The live interior of a wall-mounted panelboard sits on a steel pan, which four of these parts hold off the back of the box. Heights are from the inner face of that back, a 1.9 mm galvanised sheet.
- Seat the pan's underside at 16.1 mm. The pan is 2.66 mm thick, with a 14 mm hole for each fixing.
- Take a conical washer 2.5 mm thick and a standard M10 nut 8.4 mm high, fitted from the front.
- Stay put while the nut's thread drags with 15 N m; nobody can hold the back.
- Bear a pull of 0.5 kN from the interior.
- Earth the pan to the box, without burning the sheet's zinc.
- Leave nothing standing out behind: the box lies flat on a wall. The hole in the back is yours to choose.
- Dry indoor air; 8,000 a year.

Welding would burn the zinc, so the stud is riveted cold. Its 14 mm spigot fills a hole in the sheet and is spread to 15.6 mm in a countersink 0.8 mm deep, flush with the back. A knurl on the spigot bites into the hole, which earths the pan and stops the stud turning. I estimate that it holds 30 N m, twice what is asked; that has to be tested.

Soft C10C steel suits both the riveting and cold heading. Turned from 20 mm bar, about 40% of the metal would be chips, a poor use of 8,000 blanks a year. Zinc plating follows.

The 20 mm collar is 16.1 mm high and sets the pan's level. If the pan sits 2 mm off centre, its hole reaches 9 mm from the axis, still inside the collar. The M10 thread starts within the pan's thickness, so the nut can clamp, and it ends 4.4 mm above the nut. The pull of 0.5 kN over 58 mm² of thread is only 9 MPa.

The part in OpenSCAD (millimetres):

```openscad
// Pan stud. Zinc-plated M10 collar stud, riveted cold into the box's back, so that no weld burns the zinc off either.
// Its knurled spigot bites into the hole: that earths the pan, and holds about 30 N m against the 15 of the nut's thread.
// Its head holds about 6 kN; on the wall the interior pulls on it with under 0.5.
// z = 0 is the outer face of the box's back. The brief's heights start at the inner face, z = 1.9, so the pan's 16.1 is z = 18 here.

$fn = 96;

GA14 = 1.9;
EDGE_BREAK = 0.4;
PAN_Z = 18;
STUD_D = 10;
STUD_PITCH = 1.5;
STUD_COLLAR = 20;
STUD_L = 18;
STUD_RUN_OUT = 2.25;
STUD_SHANK = STUD_D - 0.65 * STUD_PITCH;  // the thread is rolled up from this
STUD_SPIGOT = 14;
STUD_SINK = 0.8;  // the spigot is riveted flush into a countersink

// Collar and shank, from the spigot's root up, with the threaded length at this diameter.
function stud_profile(thread) =
    let (
        r = thread / 2,
        spigot = STUD_SPIGOT / 2,
        collar = STUD_COLLAR / 2,
        shank = STUD_SHANK / 2,
        tip = PAN_Z + STUD_L,
        rise = r - shank
    )
    [
        [spigot, GA14],
        [collar - EDGE_BREAK, GA14],
        [collar, GA14 + EDGE_BREAK],
        [collar, PAN_Z - EDGE_BREAK],
        [collar - EDGE_BREAK, PAN_Z],
        [shank + EDGE_BREAK, PAN_Z],
        [shank, PAN_Z + EDGE_BREAK],
        [shank, PAN_Z + STUD_RUN_OUT],
        [r, PAN_Z + STUD_RUN_OUT + rise],
        [r, tip - EDGE_BREAK - rise],
        [shank - EDGE_BREAK, tip],
        [0, tip]
    ];

module stud() {
    // The knurl is drawn smooth
    rotate_extrude()
        polygon(concat(
            [
                [0, 0],
                [STUD_SPIGOT / 2 + STUD_SINK, 0],
                [STUD_SPIGOT / 2, STUD_SINK]
            ],
            stud_profile(STUD_D)
        ));
}

stud();
```
